- Upper back cover of a guide robot. It also carries the emergency stop and a brake release button.
- Axes in mm: x from the middle, y backwards, z from the floor.
- Outer form: half width 104, 137, 145 and 128 at z 1,045, 1,170, 1,228 and 1,272; back at y 87, 140, 156 and 144.
- Front half: meets on y = 0.26z − 288. Waist: below z = 972 + 0.6y. Collar: above z = 1,254 + 0.42y.
- Arms: fixed round cuffs on axes through (±185, 16, 1,160) that rise 13 degrees outwards. They are 79 across at 4 mm inwards of these points and narrow by 1 degree a side to 76.3 at 82 mm. They are in place before this cover.
- Stop button: 22 mm body, 29.5 mm collar, seat at (0, 152, 1,224). Release button: 19 mm body, 22 mm head, seat at (0, 127, 1,150).
- Frame: M4 threads in tabs with rear faces at (±27, 46, 1,040) and (±78, 108, 1,200).
- Made 1,000 times a year for five years.

Because the arms are already there, the cover has to slide on from behind. Its armholes are therefore half circles, open towards the front half, 79.6 mm across. The cuffs taper inwards from 79 mm, so where they pass the wall the play is about 0.9 mm at the top and 1.6 mm at the bottom. The armholes' flanks lean 3 degrees, as the two mould halves shut against each other there.

It is moulded in ABS with a 3.5 mm wall and painted. The curved back gives neither button a flat seat, so each sits in a shallow round well with a flat 3 mm floor. The stop's well is 36 mm across with a 22.3 mm hole; the release button's is 25 mm with a 19.2 mm hole. The release button is sunk against a chance touch, while the stop's head stands proud.

Four deeper wells take M4 screws onto the frame's tabs; the upper pair lies just below the stop button's level and backs it up. Alternating half laps above and below the armholes keep the side seams flush.

The part in build123d (millimetres):

```python
"""Chest rear."""

import math
from bisect import bisect
from dataclasses import dataclass, field
from functools import cache, cached_property
from itertools import accumulate, pairwise
from build123d import *

BODY_WALL = 3.5
WALL = 3
DRAFT, SHUT_OFF = 1, 3  # of walls, and of notches on whose sides cavity and core meet
SEAM, TIER_SEAM = 0.25, 0.5  # each shell stops this short of its parting, and of its seam with the tier above or below
LAP, LAP_PLAY = 4, 0.2  # half laps between front and rear shells
RIB_H, RIB_T = 10, 2
WELL_FLOOR = 2.5
SHELL_SCREW = 4.2
BODY_ROWS = ((135, 273, -275, 274, 2), (180, 262, -269, 260, 2), (263, 236, -256, 228, 2), (340, 218, -245, 202, 2), (422, 203, -234, 180, 2),
             (546, 184, -213, 152, 2), (680, 165, -188, 124, 2), (750, 155, -174, 109, 2), (820, 141, -157, 87, 2), (865, 126, -146, 67, 2),
             (915, 103, -135, 51, 2), (970, 89, -128, 54, 2), (1045, 104, -127, 87, 2), (1103, 119, -124, 113, 2.1), (1170, 137, -109, 140, 2.2),
             (1228, 145, -84, 156, 2.2), (1272, 128, -59, 144, 2.2), (1296, 105, -46, 124, 2.1), (1308, 78, -36, 98, 2))
CHEST_PARTING = (-288, 0.26)
WAIST_SEAM = (972, 0.6)
COLLAR_SEAM = (1254, 0.42)
CHEST_LAPS = ((954, 1000, 1046, 1096), (1196, 1230, 1264))
BUTTON_AT = (0, -168, 763)
STOP_AT, SOCKET_AT, SWITCH_AT = (0, 152, 1224), (0, 176, 422), (0, 204, 276)
RELEASE_AT = (0, 127, 1150)  # held in, this button lifts the wheel brakes
SWITCH_RIM = (31, 25, 2.2)
SWITCH_TILT = 8
NECK_FOOT = BODY_ROWS[-1][0]
CHEST_FRONT_FIX, CHEST_REAR_FIX = ((27, -90, 990), (78, -66, 1180)), ((27, 46, 1040), (78, 108, 1200))
SHOULDER = (185, 16, 1160)
UPPER_SPREAD = 13
CUFF_D, CUFF_LENGTH = 79, 82
PORT_W = 72
YOKE_Z = (1018, 1078)
WHEEL_D = 140
TRACK = 380
CASTORS = [(s * x, y) for x, y in ((108, -164), (132, 145)) for s in (1, -1)]  # as far out as their sweep inside the light ring allows
CASTOR_D = 75
CASTOR_H = 100
CASTOR_TRAIL = 24
SWING_X = 144
PIVOT_Y = -83
PIVOT_Z = 50
DROOP, BUMP = 9, 7  # degrees: the tyre drops 13 and rises 10; the foot of a 1:12 ramp takes 6.5, a 15 mm threshold 8.2
UPRIGHT_X = 50
COLUMN_X = UPRIGHT_X + 10
SHEET = 2
SIDES = (1, -1)  # the robot's left (+x) and right
UPRIGHT = Plane((0, 0, 0), (0, 0, 1), (0, 1, 0))  # rows run up z, their low and high are y


def tan(degrees):
    return math.tan(math.radians(degrees))


@cache
def faired(rows):
    """Many rows on curves that pass through the given ones and never overshoot them."""
    steps = [math.hypot(b[0] - a[0], max(abs(v - u) for u, v in zip(a[1:4], b[1:4]))) for a, b in pairwise(rows)]
    rates = [[(v - u) / h for u, v in zip(a, b)] for (a, b), h in zip(pairwise(rows), steps)]
    slopes = [rates[0], *([2 * p * q / (p + q) if p * q > 0 else 0 for p, q in zip(a, b)] for a, b in pairwise(rates)), rates[-1]]
    out = []
    for k, h in enumerate(steps):
        for t in (i / math.ceil(4 * h) for i in range(math.ceil(4 * h))):
            out.append([(1 + 2 * t) * (1 - t) ** 2 * a + t * (1 - t) ** 2 * h * p + t * t * (3 - 2 * t) * b + t * t * (t - 1) * h * q
                        for a, b, p, q in zip(rows[k], rows[k + 1], slopes[k], slopes[k + 1])])
    return out + [list(rows[-1])]


def row_at(rows, x, wall=0):
    """The row (x, half width, low, high, fullness) at x, of the skin or of the face that lies wall under it."""
    fine = faired(rows)
    k = min(max(bisect(fine, [x]), 1), len(fine) - 1)
    t = (x - fine[k - 1][0]) / (fine[k][0] - fine[k - 1][0])
    row = [a + t * (b - a) for a, b in zip(fine[k - 1], fine[k])]
    near = [(r, math.sqrt(max(wall ** 2 - (r[0] - x) ** 2, 0))) for r in [row, *fine] if abs(r[0] - x) <= wall + 1e-6]
    return x, min(r[1] - d for r, d in near), max(r[2] + d for r, d in near), min(r[3] - d for r, d in near), row[4]


def section(x, half, low, high, power, mid, side):
    """A superellipse across X that is widest at height mid."""
    edges = []
    for top in (high, low):
        turns = [k * math.pi / 400 for k in range(401)]
        fine = [(half * math.copysign(abs(math.cos(t)) ** (2 / power), math.cos(t)), mid + (top - mid) * round(math.sin(t), 9) ** (2 / power)) for t in turns]
        run = [0, *accumulate(math.dist(a, b) for a, b in pairwise(fine))]
        spots = [(bisect(run, s := run[-1] * k / 14) - 1, s) for k in range(1, 14)]
        inner = [[u + (v - u) * (s - run[i]) / (run[i + 1] - run[i]) for u, v in zip(fine[i], fine[i + 1])] for i, s in spots]
        ways = [Vector(0, 0, way * math.copysign(run[-1] / 14, top - mid)) for way in (1, -1)]
        edges.append(Edge.make_spline([Vector(x, *p) for p in (fine[0], *inner, fine[-1])], ways, parameters=list(range(15)), scale=False))
    return Wire([edges[side < 0], Edge.make_line((x, -half, mid), (x, half, mid))] if side else edges)


@dataclass(frozen=True)
class Skin:
    """A smooth, symmetric outer form. Its widest line is straight: mid at x = 0, rising by lean. Without a mid it lies halfway between low and high."""
    rows: tuple
    mid: float = 0
    lean: float = 0

    def parting(self, x):
        return sum(row_at(self.rows, x)[2:4]) / 2 if self.mid is None else self.mid + self.lean * x

    def height(self, x, y, side, wall=0):
        """Where the skin, or the face wall under it, lies over the point x, y."""
        _, half, low, high, power = row_at(self.rows, x, wall)
        return self.parting(x) + ((high if side > 0 else low) - self.parting(x)) * (1 - abs(y / half) ** power) ** (1 / power)

    def width(self, x, z, wall=0):
        """The half width at x and height z."""
        _, half, low, high, power = row_at(self.rows, x, wall)
        mid = self.parting(x)
        return half * (1 - ((z - mid) / ((high if z > mid else low) - mid)) ** power) ** (1 / power)

    def body(self, wall=0, side=0, start=None, end=None, at=Plane.XY):
        """The solid from start to end; an end that is left out is the skin's own, closed one."""
        first, last = self.rows[0][0] if start is None else start, self.rows[-1][0] if end is None else end
        run = [first, *(r[0] for r in faired(self.rows) if first < r[0] < last), last]
        a, b = first + (wall if start is None else -bool(wall)), last - (wall if end is None else -bool(wall))
        count = min(max(len(run) // 32, 12), 40)
        stations = [a + (run[round(k * (len(run) - 1) / count)] - first) * (b - a) / (last - first) for k in range(count + 1)]
        return Solid.make_loft([at * section(*row_at(self.rows, x, wall), self.parting(x), side) for x in stations])


def beyond(point, normal, gap=0):
    """All that lies past a plane, beginning gap before it."""
    plane = Plane(Vector(point) - Vector(normal).normalized() * gap, z_dir=normal)
    return Solid.make_box(4000, 4000, 2000, plane.shift_origin(plane.from_local_coords((-2000, -2000))))


def pin(start, way, length, d, draft=0.0):
    """A round pin that is d across at its start and widens by the draft."""
    plane = Plane(start, z_dir=way)
    return Solid.make_cone(d / 2, d / 2 + length * tan(draft), length, plane) if draft else Solid.make_cylinder(d / 2, length, plane)


def oblong(w, h, r):
    """A closed rectangle with round corners."""
    outline = Wire.make_rect(w, h)
    return outline.fillet_2d(r, outline.vertices())


def tapered(plane, length, near, far):
    """A drafted prism from the outline near, on the plane, to the outline far."""
    return Solid.make_loft([plane * near, plane.offset(length) * far], ruled=True)


def slot(plane, length, w, h, r, draft=1.0):
    """A drafted oblong prism that is w by h on the plane."""
    more = length * tan(draft)
    return tapered(plane, length, oblong(w, h, r), oblong(w + 2 * more, h + 2 * more, r + more))


def less(shape, *tools):
    for tool in tools:
        shape = Part(shape.solids()) - tool
    return Part(shape.solids())


@dataclass
class Moulding:
    """A moulded shell: outer less room, drawn from its mould along pull."""
    outer: Solid
    room: Solid
    pull: tuple
    rim: list  # what trims it from the core's side
    windows: list = field(default_factory=list)  # what trims, recesses or pierces it from the show side
    bosses: list = field(default_factory=list)  # what stands in the room
    pilots: list = field(default_factory=list)  # blind holes in the bosses
    lips: list = field(default_factory=list)  # tongues that stand on the rim
    slides: list = field(default_factory=list)  # openings across the pull
    drilled: list = field(default_factory=list)  # holes made after moulding
    patch: Solid = None  # a panel is only what lies inside this

    @cached_property
    def hollow(self):
        room = less(self.room, self.bosses) if self.bosses else self.room
        return room + self.pilots if self.pilots else room

    def part(self):
        with BuildPart() as shell:
            add(self.outer)
            if self.patch:
                add(self.patch, mode=Mode.INTERSECT)
            for tool in (*self.rim, self.hollow, *self.windows, *self.slides, *self.drilled):
                add(tool, mode=Mode.SUBTRACT)
            if self.lips:
                add(self.lips)
        return shell.part

    def lap(self, edge, wall, stations):
        """Half laps along the seam edge(station, depth under the skin). The tongue changes from front shell to rear shell at each station, so neither edge can pass the other."""
        pull, half = Vector(self.pull), wall / 2

        def strip(start, end, *outlines):
            def outline(lift, *depths):
                a, b = ([edge(start + (end - start) * k / 10, depth) + pull * lift for k in range(11)] for depth in depths)
                return Wire([Edge.make_spline(a), Edge.make_line(a[-1], b[-1]), Edge.make_spline(b[::-1]), Edge.make_line(b[0], a[0])])
            return Solid.make_loft([outline(*o) for o in outlines], ruled=True)

        for k, (a, b) in enumerate(pairwise(stations)):
            if k % 2 == (pull.Y > 0):
                self.lips.append(strip(a + 2, b - 2, (1, half + LAP_PLAY / 2, wall - 0.2), (-LAP, half + LAP_PLAY, wall - 0.3)))
            else:
                self.rim.append(strip(a + 1, b - 1, (-1, half - LAP_PLAY / 2, wall + 2), (LAP + 0.5, half, wall + 2)))

    def rib(self, skin, start, end):
        """A rib on the inside of a body shell, from start to end as seen along the pull."""
        pull, a, b = Vector(self.pull), Vector(start[0], 0, start[1]), Vector(end[0], 0, end[1])
        across = (b - a).normalized().cross(pull)
        roots = [p + (0, skin.height(p.Z, p.X, pull.Y, BODY_WALL), 0) for p in (a + (b - a) * (k / 16) for k in range(17))]
        corners = ((RIB_T / 2, 2), (0.4 * RIB_T, -RIB_H), (-0.4 * RIB_T, -RIB_H), (-RIB_T / 2, 2))
        self.bosses.append(Solid.make_loft([Wire.make_polygon([root + across * u + pull * v for u, v in corners]) for root in roots]))

    def screw_boss(self, tip, length, screw=SHELL_SCREW):
        """A boss from its tip to the wall, with the pilot hole of a thread-forming screw cored down to the wall."""
        self.bosses.append(pin(tip, self.pull, length + 12, 1.95 * screw, 0.6))
        self.pilots.append(pin(Vector(tip) - Vector(self.pull), self.pull, length + 1.2, 0.8 * screw, -0.5))

    def well(self, tip, length, d=9.4, bore=4.6, floor=WELL_FLOOR):
        """A sunk well whose floor, at tip, takes a screw or a panel fitting from outside."""
        tip, pull = Vector(tip), Vector(self.pull)
        self.bosses.append(pin(tip, pull, length + 18, d + 3.6, DRAFT))
        sunk = pin(tip + pull * floor, pull, length + 18, d, DRAFT)
        self.windows.append(sunk + pin(tip - pull, pull, floor + 2, bore, DRAFT) if bore else sunk)

    def hole(self, under, d, length=14):
        """A cored hole that starts in the room, at under."""
        return pin(under, self.pull, length, d, DRAFT)


def both(points):
    """Each point and its mirror image."""
    return [(s * x, *rest) for x, *rest in points for s in SIDES]


def spot(point, out=(0, 0, 1), along=None):
    """A place whose z points out."""
    return (Plane(point, along, out) if along else Plane(point, z_dir=out)).location


CHEST = Skin(BODY_ROWS, *CHEST_PARTING)


def hanging(point, side, spread):
    """A frame with z outward, rising by spread, and x down."""
    c, s = math.cos(math.radians(spread)), math.sin(math.radians(spread))
    return spot(point, (side * c, 0, s), (side * s, 0, -c))


SHOULDERS = {s: hanging((s * SHOULDER[0], *SHOULDER[1:]), s, UPPER_SPREAD) for s in SIDES}


def past_seam(seam, up):
    """What lies above (up = 1) or below a slanted seam."""
    return beyond((0, 0, seam[0]), (0, -up * seam[1], up), TIER_SEAM)


def half_shell(skin, side, span, seams, fixings, laps):
    """The front (side = -1) or rear half of the body over span. The front is screwed from inside, the rear through wells."""
    m = Moulding(skin.body(0, side, *span, UPRIGHT), skin.body(BODY_WALL, side, *span, UPRIGHT), (0, side, 0),
                 [beyond((0, skin.mid, 0), (0, -side, side * skin.lean), SEAM)])
    for seam, up in seams:
        (m.rim if up == side else m.windows).append(past_seam(seam, up))
    for x, y, z in both(fixings):
        (m.well if side > 0 else m.screw_boss)((x, y, z), abs(skin.height(z, x, side, BODY_WALL) - y))
    for s in SIDES:
        for stations in laps:
            m.lap(lambda z, depth: Vector(s * row_at(skin.rows, z, depth)[1], skin.parting(z), z), BODY_WALL, stations)
    return m


def chest(side):
    m = half_shell(CHEST, side, (880, NECK_FOOT - 1.5), [(WAIST_SEAM, -1), (COLLAR_SEAM, 1)], CHEST_REAR_FIX if side > 0 else CHEST_FRONT_FIX, CHEST_LAPS)
    r = CUFF_D / 2 + 0.3
    mouth = r + 40 * tan(SHUT_OFF)
    for s in SIDES:  # armholes, open toward the parting
        with BuildPart() as armhole:
            with BuildSketch(Plane(SHOULDERS[s]).offset(-20)):
                with BuildLine():
                    way = s * side
                    ThreePointArc((-r, way), (0, way * r), (r, way))
                    Polyline((r, way), (mouth, -way * 40), (-mouth, -way * 40), (-r, way))
                make_face()
            extrude(amount=-CUFF_LENGTH)
        m.rim.append(armhole.part)
    if side < 0:  # the screen's yoke and cables pass here
        ahead = lambda x, z: Plane((x, -85, z), (1, 0, 0), m.pull)
        m.windows += [slot(ahead(s * (COLUMN_X + 1.5 * SHEET), sum(YOKE_Z) / 2), 40, 6, YOKE_Z[1] - YOKE_Z[0] + 4, 2) for s in SIDES]
        m.windows.append(slot(ahead(0, 1030), 50, PORT_W + 4, 52, 8))
    else:
        m.well(Vector(STOP_AT) - (0, WALL, 0), 0, 36, 22.3, WALL)  # 22 mm stop button
        m.well(Vector(RELEASE_AT) - (0, WALL, 0), 0, 25, 19.2, WALL)  # 19 mm panel button
    return m


UP = (0, 0, 1)
FRONT, BACK = (0, -1, 0), (0, 1, 0)
STOP, RELEASE, SOCKET, SWITCH = (spot(p, BACK, (1, 0, 0)) for p in (STOP_AT, RELEASE_AT, SOCKET_AT, SWITCH_AT))
ROCKER = SWITCH * Pos(0, 0, SWITCH_RIM[2] / 2) * Rot(0, SWITCH_TILT, 0)  # switched on


def named(piece, *numbers):
    return [f"{piece}-{k}" for k in numbers]


HANDS = ((1, 1, "left"), (2, -1, "right"))
BODIES = {"frame": ["Base plate-1"], "stop button": ["Stop button head-1"], "power button": ["Power button cap-1"], "release button": ["Release button cap-1"],
          "main switch": ["Main switch rocker-1"]}
JOINTS = []
for k, s, hand in HANDS:
    BODIES[f"{hand} swing arm"] = [f"Swing arm-{k}", f"Axle clamp-{k}", f"Hub motor stator-{k}", f"Buffer-{k}", *named("Pivot bush", 2 * k - 1, 2 * k),
                                   *named("Axle clamp screw", *range(4 * k - 3, 4 * k + 1))]
    BODIES[f"{hand} wheel"] = [f"Hub motor wheel-{k}"]
    JOINTS += [{"name": f"{hand} suspension", "type": "hinge", "on": "frame", "moves": f"{hand} swing arm", "at": [s * SWING_X, PIVOT_Y, PIVOT_Z], "axis": [1, 0, 0],
                "range": [-DROOP, BUMP], "holds_by": "load"},  # the floor holds it against its spring; below 0 the wheel is in a dip
               {"name": f"{hand} wheel", "type": "hinge", "on": f"{hand} swing arm", "moves": f"{hand} wheel", "at": [s * TRACK / 2, 0, WHEEL_D / 2], "axis": [1, 0, 0]}]
for k, (x, y) in enumerate(CASTORS, 1):
    BODIES.update({f"castor fork {k}": [f"Castor fork-{k}"], f"castor wheel {k}": [f"Castor wheel-{k}"]})
    JOINTS += [{"name": f"castor swivel {k}", "type": "hinge", "on": "frame", "moves": f"castor fork {k}", "at": [x, y, CASTOR_H - 8], "axis": [0, 0, 1]},
               {"name": f"castor wheel {k}", "type": "hinge", "on": f"castor fork {k}", "moves": f"castor wheel {k}", "at": [x, y + CASTOR_TRAIL, CASTOR_D / 2], "axis": [1, 0, 0]}]
JOINTS += [{"name": "stop button", "type": "slide", "on": "frame", "moves": "stop button", "at": STOP_AT, "axis": FRONT, "range": [0, 5]},  # it latches, and a twist frees it
           {"name": "power button", "type": "slide", "on": "frame", "moves": "power button", "at": BUTTON_AT, "axis": BACK, "range": [0, 2.5]},
           {"name": "release button", "type": "slide", "on": "frame", "moves": "release button", "at": RELEASE_AT, "axis": FRONT, "range": [0, 2.5]},
           {"name": "main switch", "type": "hinge", "on": "frame", "moves": "main switch", "at": tuple(ROCKER.position), "axis": UP, "range": [0, 2 * SWITCH_TILT]}]
ACROSS = (1, 0, 0)


def end(on, by, at, out, row=ACROSS, **more):
    return {"on": on, "by": by, "at": at, "out": out, "row": row, **more}


result = chest(1).part()
```
